- Holds a servo drive upright in the rear corner of a small driverless vehicle, and two motor cables beside it.
- Datum: on the steel roof it stands on; x outward, y rearward, z up. The roof has M6 threads at (24, −44) and (24, 44).
- Drive: 141 × 90 × 34 mm, 0.56 kg, on end with its back at x 0 and its lower edge 7.5 mm up. The last 10 mm at each end are a flange only 4 mm thick, so the body starts 17.5 mm up and leaves room for screw heads below it. Fixing holes for M4, 131 mm apart in height and 70 across.
- Cables of 7.2 and 4.4 mm come from a motor that rises 60 mm with the lift. Hold both near (−48, −76, 73), so that their plugs feel no pull.
- Battery and strap fill x below −26 wherever y is above −60; the strap's feet reach x −6 on the roof. The deck is at z 155. In front of the battery, the lift comes down to z 95.
- 200 a year; indoor, some vibration.

One folded sheet can do both jobs. I laser-cut it from 3 mm 5052-H32 aluminium, which bends at a radius of 3 mm without cracking and takes some of the drive's heat.

The first bend makes an L: a foot 35 mm deep with two 6.6 mm holes, and an upright 108 mm wide and 151 mm high, which ends 4 mm under the deck. The drive stands above the foot, so its weight lies between the upright and the screws. Four 5.4 mm holes in the upright take press-in M4 nuts from behind, as nobody can hold a loose nut on the battery's side.

For the cables, a 36 mm high strip runs on from the upright's front edge and turns inward with the second bend, passing in front of the battery. Its outer face lies at y −76 and has room for two tie mounts, one above the other. Its top is at z 91, below the lowered lift.

The part in CadQuery (millimetres):

```python
"""Drive bracket."""

import cadquery as cq

CASTER_H = 87
ROOF_T = 8
ROOF_TOP = CASTER_H + ROOF_T
ROOF_HOLES = [(158, 212), (158, 300)]
DRIVE_HOLES = (131, 70)
LIFT_DRIVE_AT = (134, 256, 173)
CABLE_STAY = (-48, -76, 73)
CLINCH_HOLE = 5.4
CLEAR = {3: 3.4, 4: 4.5, 5: 5.5, 6: 6.6, 8: 9}


def folded(profile, thickness, start, end, inside, outside, plane):
    """Sheet with one bend, extruded from its profile; the inside radius is one thickness."""
    return (
        cq.Workplane(plane)
        .workplane(offset=start)
        .polyline(profile)
        .close()
        .extrude(end - start)
        .edges(cq.selectors.NearestToPointSelector(inside))
        .fillet(thickness)
        .edges(cq.selectors.NearestToPointSelector(outside))
        .fillet(2 * thickness)
    )


(x, y, z), (stay_x, stay_y, stay_z) = LIFT_DRIVE_AT, CABLE_STAY
top = z + 73 - ROOF_TOP
bracket = folded(
    [(35, 0), (-3, 0), (-3, top), (0, top), (0, 3), (35, 3)],
    3, -54, 54, (0, 0, 3), (-3, 0, 0), "XZ",
)

# strip for the two motor cables
strip = folded(
    [
        (0, -54),
        (0, stay_y),
        (stay_x - 11, stay_y),
        (stay_x - 11, stay_y + 3),
        (-3, stay_y + 3),
        (-3, -54),
    ],
    3, stay_z - 18, stay_z + 18, (-3, stay_y + 3, stay_z), (0, stay_y, stay_z), "XY",
)

bracket = (
    bracket.union(strip)
    .copyWorkplane(cq.Workplane("XY"))
    .pushPoints([(u - x, v - y) for u, v in ROOF_HOLES])
    .circle(CLEAR[6] / 2)
    .cutBlind(3)
    .copyWorkplane(cq.Workplane("YZ", origin=(0, 0, z - ROOF_TOP)))
    .rarray(DRIVE_HOLES[1], DRIVE_HOLES[0], 2, 2)
    .circle(CLINCH_HOLE / 2)
    .cutBlind(-3)
)

result = bracket
```
